Please design a small gear that passes the push of one rack on to another at right angles. The datum is its axis and the middle of its width.

The driving rack's pitch line is 7.0 mm to one side and the driven rack's 7.0 mm below. Both have module 0.5 and 20° pressure angle, and are 5.0 and 5.5 mm wide. The gear swings 52° and back every cycle. Normally each mesh carries 64 N, and 128 N if this half of the drive is blocked and the other is free.

It sits in an aluminium pocket 5.8 mm wide, whose walls must hold it endwise. Each wall has an 8.7 mm hole on the gear's axis, for a bearing of the shaft. Its shaft is pressed in from one side. The shaft's seat is 5.215 mm in diameter and ends at a collar 6.5 mm in diameter and 0.8 mm wide, which may not stand out of the gear. The gearing is greased for life. We need 2,000 a year.

A pitch radius of 7 mm at module 0.5 gives 28 teeth. They are 5.0 mm wide, and at 128 N the root sees about 128 / (5 × 0.5 × 0.35) = 146 MPa. Strength is no problem, but the same few teeth work in every cycle, so I want a hard surface on a tough core: 16MnCr5, turned, hobbed and case-hardened.

The teeth are 0.08 mm thinner than half the pitch, which keeps the mesh free.

A hub of 11 mm diameter stands 0.35 mm out on each side. That makes the gear 5.7 mm long, with 0.1 mm of play in the pocket, and only the hubs rub there, on a ring 1.15 mm wide around each bearing hole.

The 5.2 mm bore is ground after hardening and grips the shaft's seat by 0.015 mm. A recess of 7.0 mm diameter and 0.8 mm depth on each side takes the collar flush with the hub. With a recess on both sides, the gear fits either way round.

The part in CadQuery (millimetres):

```python
"""Pinion."""

from math import acos, cos, pi, radians, sin, tan
import cadquery as cq

LEAD_IN = 0.3
MODULE, TEETH, PRESSURE_ANGLE, BACKLASH = 0.5, 28, 20, 0.08
PITCH_R, TOOTH_PITCH = MODULE * TEETH / 2, pi * MODULE
PINION_W, HUB_D, HUB_H = 5.0, 11.0, 0.35  # the hubs run between the pocket's walls
PINION_L, PINION_BORE, RECESS_D = PINION_W + 2 * HUB_H, 5.2, 7.0
COLLAR_W = 0.8


def polar(r, angle):
    """The point at radius r and an angle in radians."""
    return r * cos(angle), r * sin(angle)


def flank(r):
    """The angle at radius r between a tooth's middle and its flank."""
    base = PITCH_R * cos(radians(PRESSURE_ANGLE))
    involute = lambda a: tan(a) - a
    return (TOOTH_PITCH / 2 - BACKLASH) / (2 * PITCH_R) + involute(radians(PRESSURE_ANGLE)) - involute(acos(min(base / r, 1)))


root, tip = PITCH_R - 1.25 * MODULE, PITCH_R + MODULE
radii = (root, PITCH_R - 0.7 * MODULE, PITCH_R, PITCH_R + MODULE / 2, tip)
pitch_angle = 2 * pi / TEETH

outline = cq.Workplane("XY").moveTo(*polar(root, -flank(root)))
for i in range(TEETH):
    middle = i * pitch_angle
    lower = [polar(r, middle - flank(r)) for r in radii]
    upper = [polar(r, middle + flank(r)) for r in radii]
    outline = (
        outline.lineTo(*lower[1])
        .spline(lower[2:], includeCurrent=True)
        .threePointArc(polar(tip, middle), upper[-1])
        .spline(upper[-2:0:-1], includeCurrent=True)
        .lineTo(*upper[0])
        .threePointArc(
            polar(root, middle + pitch_angle / 2),
            polar(root, middle + pitch_angle - flank(root)),
        )
    )

pinion = (
    outline.close()
    .extrude(PINION_W / 2, both=True)
    .union(cq.Workplane("XY").cylinder(PINION_L, HUB_D / 2))
    .faces(">Z")
    .workplane()
    .hole(RECESS_D, COLLAR_W)
    .faces("<Z")
    .workplane()
    .hole(RECESS_D, COLLAR_W)
    .faces(">Z")
    .workplane()
    .hole(PINION_BORE)
)
# both mouths of the bore
pinion = pinion.edges(cq.selectors.RadiusNthSelector(0)).chamfer(LEAD_IN)

result = pinion
```
